We need the innermost layer of the thigh cuff, the one that touches the wearer's trousers. Many wearers can't feel their legs, so pressure has to be spread and no edge may dig in.

It lies inside an outer padding layer whose inner face is a rounded square, 166 mm across, with corners of 59 mm radius. The cuff opens at the front. Heights count from the knee's axis: at the sides and front the layer may reach from 75 to 230 mm. A hard aluminium shell stands behind the outer layer, at the back and the outer side, from 121 to 215 mm. At the back keep everything below 110 mm free, because the calf folds up there when the knee bends to 120°. The thigh presses with up to 650 N, mostly on the back. Leave at least 150 mm clear inside.

Indoor use, with sweat and frequent wiping. Each machine has two, so 120 a year.

Pressure settles the height at the back. A band 104 mm high across the 156 mm opening spreads 650 N to about 0.04 MPa, and still starts 115 mm above the knee, clear of the folding calf. The skin's small vessels close at about 0.004 MPa, so the full load may last only for moments, as in a step, and the skin must be looked at after every use. At the sides and front the lining reaches down to 84 mm, so it is 135 mm high there. The lower edge slopes between the two heights round the rear corners, without a step that could press. At the back the foam stands 4 mm beyond the hard shell at the top and 6 mm at the bottom. If it began at 121 mm, it would end level with the shell's lower edge, which could then dig into the thigh. The outer layer must cover that edge too, so its designer is asked to bring it 6 mm lower there, from 121 to 115 mm.

It is 5 mm closed-cell foam sheet, bought faced with jersey. Plain jersey soaks up sweat and can't be wiped clean, so it must be jersey coated with polyurethane, as on hospital mattresses; the face against the leg then needs no further cover. It is cut flat, 545 mm long, and bends into the cuff by hand. That length is worked out for corners of 54 mm inside radius, so it lies in the outer layer without folds. The ends leave 2 mm between them at the front, and their corners are rounded to 6 mm.

The model, in build123d:

```python
"""Thigh cuff lining. Y runs up, from the knee's axis at y = 0; Z runs to the rear, from the outer face at the front."""

from math import cos, radians, tan
from build123d import *

PLY_T = 5
WEBBING_T = 2
THIGH_CUFF = {"half": 94, "corner": 70, "thick": 4, "lip": 28, "inner lip": 40, "rivets": 17, "lap": 2, "pad": (84, 219), "rear": (115, 219), "shell": (121, 215), "straps": (145, 191)}


def k_factor(radius, thick):
    return 0.38 if radius <= thick else 0.43 if radius <= 3 * thick else 0.5


def allowance(radius, angle, thick):
    """The length of a bend in the flat."""
    return radians(abs(angle)) * (radius + k_factor(radius, thick) * thick)


def skew_of(step):
    return step[2] if isinstance(step, tuple) and step[2:] else 0


def marks(path, thick):
    """Where each stretch of a path begins in the flat, and where the last ends. A stretch is a length, or (inner radius, angle); in webbing a third number sets the bend askew."""
    out = [0]
    for step in path:
        out.append(out[-1] + (allowance(*step[:2], thick) / cos(radians(skew_of(step))) if isinstance(step, tuple) else step))
    return out


def round_bend(radius, angle, thick, skew=0):
    """The move from the start of a bend to its end."""
    centre, aside = thick + radius if angle > 0 else -radius, allowance(radius, angle, thick) * tan(radians(skew))
    return Rot(0, 0, skew) * Pos(0, -aside, centre) * Rot(0, -angle, 0) * Pos(0, 0, -centre) * Rot(0, 0, -skew)


def along(path, thick):
    """The underside's place at the start of each stretch, and at the end."""
    out = [Location()]
    for step in path:
        out.append(out[-1] * (round_bend(*step[:2], thick, skew_of(step)) if isinstance(step, tuple) else Pos(step, 0, 0)))
    return out


def lined(path):
    """The path of the ply that lies inside another."""
    return [(step[0] - PLY_T, step[1]) if isinstance(step, tuple) else step for step in path]


def bend_axis(bend, thick):
    return Axis((0, 0, thick + bend[0]), (0, -1, 0)) if bend[1] > 0 else Axis((0, 0, -bend[0]), (0, 1, 0))


def formed(blank, path, thick):
    """A flat blank, bent across its x along a path."""
    xs, parts, face = marks(path, thick), [], blank.face()
    for step, start, x0, x1 in zip(path, along(path, thick), xs, xs[1:]):
        if not isinstance(step, tuple):
            strip = face & Face.make_rect(x1 - x0, 2000).moved(Pos((x0 + x1) / 2, 0))
            parts += [Solid.extrude(f, (0, 0, thick)).moved(start * Pos(-x0, 0, 0)) for f in strip.faces()]
            continue
        spans, rings = [], []
        for k in range(7):
            x = min(max(x0 + (x1 - x0) * k / 6, x0 + 1e-6), x1 - 1e-6)
            ys = [v.Y for v in (Face(face.outer_wire()) & Edge.make_line((x, -1000), (x, 1000))).vertices()]
            spans.append((round(min(ys), 4), round(max(ys), 4)))
            ring = Wire.make_polygon([(0, min(ys), 0), (0, max(ys), 0), (0, max(ys), thick), (0, min(ys), thick)])
            rings.append(ring.moved(round_bend(step[0], step[1] * k / 6, thick)))
        bend = Solid.revolve(Face(rings[0]), abs(step[1]), bend_axis(step, thick)) if len(set(spans)) == 1 else Solid.make_loft(rings)
        for hole in face.inner_wires():
            at = hole.bounding_box().center()
            if x0 < at.X < x1:
                bend -= round_bend(step[0], step[1] * (at.X - x0) / (x1 - x0), thick) * Pos(0, at.Y, -thick) * Solid.make_cylinder(hole.bounding_box().size.Y / 2, 3 * thick)
        parts.append(bend.moved(start))
    return parts[0].fuse(*parts[1:], tol=1e-4).clean()


def cuff_flat(cuff):
    return 2 * (cuff["half"] - cuff["corner"])


def pad_path(cuff):
    bend, flat = (cuff["corner"] - cuff["thick"] - WEBBING_T - PLY_T, 90), cuff_flat(cuff)
    return [flat / 2 - 1, bend, flat, bend, flat, bend, flat, bend, flat / 2 - 1]


def pad_blank(cuff, path):
    """Open at the front, and cut away behind the knee."""
    xs = marks(path, PLY_T)
    heights = [cuff["rear"] if k in (4, 5) else cuff["pad"] for k in range(len(xs))]
    with BuildSketch() as blank:
        Polygon(*[(x, h[0]) for x, h in zip(xs, heights)], *[(x, h[1]) for x, h in zip(xs, heights)][::-1], align=None)
        fillet(blank.vertices().group_by(Axis.X)[0] + blank.vertices().group_by(Axis.X)[-1], 6)
    return blank.sketch


cuff = THIGH_CUFF
path = lined(pad_path(THIGH_CUFF))

with BuildPart() as ply:
    add(formed(pad_blank(cuff, path), path, PLY_T))

result = ply.part
```
